The flight battery of a spraying helicopter stands in the nose, between two frame plates, and is changed by hand many times a day. This part is the floor under it. Positions are along x, forward from the mast.

- Battery: 180 × 58 × 118 mm, 2.75 kg, centred at x = 345. Separate stops hold its ends.
- Two straps, 20 mm wide and 1.5 mm thick, go round battery and floor at x = 305 and 385.
- Frame plates: 64 mm apart inside, 1.9 mm thick, with slots 20.3 × 2.2 mm at x = 266, 345 and 424.
- Room along x: 240 to 448.
- Hard landing: 5 g, so 135 N downwards.
- 100 needed a year.

The load goes straight into the frame plates through six tabs. At 135 N each tab sees about 23 N on 20 × 1.9 mm, or 0.6 MPa in shear. Across the 64 mm span the floor bends with 135 × 64 / 8 = 1,080 N mm, about 17 MPa on the 106 mm left beside the windows. So thickness is set by the 2.2 mm slots and not by strength. I take 1.9 mm 6061-T6, cut by laser.

The floor is 190 mm long and fills the 64 mm between the plates. At each strap it is notched 3 mm deep on both sides. That brings it down to the battery's 58 mm, so the strap runs straight down the battery's side and under the floor without rubbing on the frame. The notches are 22 mm long for a 20 mm strap.

Three windows, 28 × 40 mm, lie clear of the straps and save weight. The tabs end flush with the frame's outer faces.

The part in build123d (millimetres):

```python
"""Battery tray."""

from build123d import *

GAP, SHEET = 64, 1.9  # between the side plates
INNER, OUTER = GAP / 2, GAP / 2 + SHEET
WINDOW_R = 6
TAB_L = 20
TRAY_X = (250, 440)
TRAY_TABS = (266, 345, 424)
BATTERY = (180, 58, 118)
STRAP_X = (305, 385)
STRAP_W = 20
SIDES = (1, -1)


def tabbed_deck(ends, tabs):
    """A deck between the side plates, with tabs that reach through them."""
    with BuildSketch() as plan:
        with Locations((sum(ends) / 2, 0)):
            RectangleRounded(ends[1] - ends[0], GAP, 2)
        with Locations(*[(x, 0) for x in tabs]):
            Rectangle(TAB_L, 2 * OUTER)
    return plan.sketch


with BuildPart() as tray:
    with BuildSketch():
        add(tabbed_deck(TRAY_X, TRAY_TABS))
        with Locations(*[(x, side * INNER) for x in STRAP_X for side in SIDES]):
            Rectangle(STRAP_W + 2, GAP - BATTERY[1], mode=Mode.SUBTRACT)  # the straps pass here
        with Locations(*[(x, 0) for x in (TRAY_TABS[0] + 6, TRAY_TABS[1], TRAY_TABS[2] - 6)]):
            RectangleRounded(28, 40, WINDOW_R, mode=Mode.SUBTRACT)
    extrude(amount=SHEET)

result = tray.part
```
